A motor's front end shield joins it to a gear housing, carries the rotor's locating bearing and keeps splashed gear oil out of the winding. In mm back from the housing's seat, the housing offers a 110 bore 6.5 deep, a 53 opening beyond it and four M8 threads on a 142 circle; the motor frame, also bored 110, begins at 10 and is drawn up by four M5 tie screws on a 128 circle, turned 45 degrees from the M8s; the bearing, 47 x 14, sits from -2 to 12, a lip seal 35 x 7 begins at -15, and the winding begins at 20. The pinion is loaded with 370 N at -37 and 106 N of thrust, the rear bearing is at 128, the rotor's air gap is 0.3, and 10,000 shields are needed a year.

An air gap of 0.3 mm leaves little room for a rotor off centre. The shield therefore has a 110 mm spigot, 6 mm long, on each side, and the frame's spigot is turned in one chucking with the bearing seat.

I sand-cast it in iron, which keeps a firm seat under the bearing's 370 x 165 / 123 = 500 N.

The bearing stands between a shoulder and a circlip, which take the thrust both ways. The hub runs on to 17 mm. That leaves 3.1 mm of iron behind the circlip's groove and 3 mm of air before the winding.

The seal sits in a nose 43 mm across, which passes the 53 mm opening with 5 mm all round. A 30 degree lead-in guides the seal into its bore.

Between hub and rear spigot the casting is hollowed to a 10 mm web, to save iron. The flange is 160 mm across and 10 mm thick, so the M5 threads get two diameters of length. The M8 screws pass through 9 mm holes.

The model, in OpenSCAD:

```openscad
// Flange shield.

$fn = 192;
eps = 0.01;

BORE_CLIP = [49.5, 1.75, 1.85];  // DIN 472, bore 47: groove diameter, clip, groove width
END_PLAY = 0.15;
LEAD_IN = [0.7, 1.2];  // wide, deep: 30 degrees at the mouth of the seal's bore
FLANGE_Y = 210;
FLANGE_D = 160;
SPIGOT_D = 110;
SPIGOT = 6;
FLANGE_SCREWS_R = 71;
FLANGE_SCREW_ANGLES = [0:90:270];
SHIELD_Y = 195;
MOTOR_SEAT = 208;
FRAME_Y = 220;
SHIELD_NOSE = 43;
SHIELD_HUB = 17;
TIES_R = 64;
TIE_ANGLES = [45:90:315];

nose = SHIELD_Y - FLANGE_Y;
seat = MOTOR_SEAT - FLANGE_Y;
back = FRAME_Y - FLANGE_Y;
groove_z = seat + 14 + END_PLAY + BORE_CLIP[1] - BORE_CLIP[2];

function xy(p) = [p[0], p[1]];
function unit(v) = v / norm(v);

// The arc of radius r that rounds corner b between its neighbours a and c.
function fillet(a, b, c, r, steps = 16) =
    let (
        u = unit(a - b),
        v = unit(c - b),
        half = acos(u * v) / 2,
        bisector = unit(u + v),
        centre = b + bisector * r / sin(half),
        middle = atan2(-bisector[1], -bisector[0]),
        sweep = sign(cross(u, v)) * (90 - half)
    )
    [for (i = [0:steps])
        let (angle = middle + sweep * (1 - 2 * i / steps))
        centre + r * [cos(angle), sin(angle)]];

function rounded(profile) =
    let (n = len(profile))
    [for (i = [0:n - 1])
        let (p = profile[i])
        each (len(p) < 3
            ? [p]
            : fillet(xy(profile[(i + n - 1) % n]), xy(p), xy(profile[(i + 1) % n]), p[2]))];

// A body of revolution about z from corners [r, z] or [r, z, fillet].
module turned(profile) {
    rotate_extrude()
        polygon(rounded(profile));
}

module disc(d, length, z = 0) {
    translate([0, 0, z])
        cylinder(d = d, h = length);
}

// The chamfer of a bore that begins at z = 0.
module mouth(d, wide, deep) {
    turned([[0, -eps], [d / 2 + wide, -eps], [d / 2 + wide, 0], [d / 2, deep], [0, deep]]);
}

// Both spigots as one body, with their lead-ins.
module register(start, end) {
    r = SPIGOT_D / 2;
    turned([[0, start], [r - 0.5, start], [r, start + 0.5], [r, end - 0.5], [r - 0.5, end], [0, end]]);
}

// z = 0 is the flange's seat.
module flange_shield_casting() {
    turned([
        [15, -17], [23, -17], [24, -SPIGOT - 2, 3], [57, -SPIGOT - 2],
        [58, -2, 2], [82.4, -2], [82.5, 0], [82, 12],
        [57.5, 12, 2], [57, 18.5], [50, 18.5], [49, 4, 3],
        [31, 4, 3], [30, 19], [21, 19], [20.3, 0.5, 3],
        [14.3, 0.5], [14.2, 0]
    ]);
}

module through_hole(d) {
    disc(d, SHIELD_HUB - nose + 2, nose - 1);
}

difference() {
    intersection() {
        union() {
            disc(SHIELD_NOSE, -nose, nose);
            register(-SPIGOT, back + SPIGOT);
            disc(FLANGE_D, back);
            disc(80, SHIELD_HUB);
        }
        flange_shield_casting();
    }

    through_hole(35);  // seal
    translate([0, 0, nose])
        mouth(35, LEAD_IN[0], LEAD_IN[1]);

    // bearing 6303 and circlip
    disc(47, 25, seat);
    disc(BORE_CLIP[0], BORE_CLIP[2], groove_z);

    for (a = FLANGE_SCREW_ANGLES)
        rotate(a)
            translate([FLANGE_SCREWS_R, 0, 0])
                through_hole(9);
    for (a = TIE_ANGLES)
        rotate(a)
            translate([TIES_R, 0, 0])
                through_hole(5);
}
```
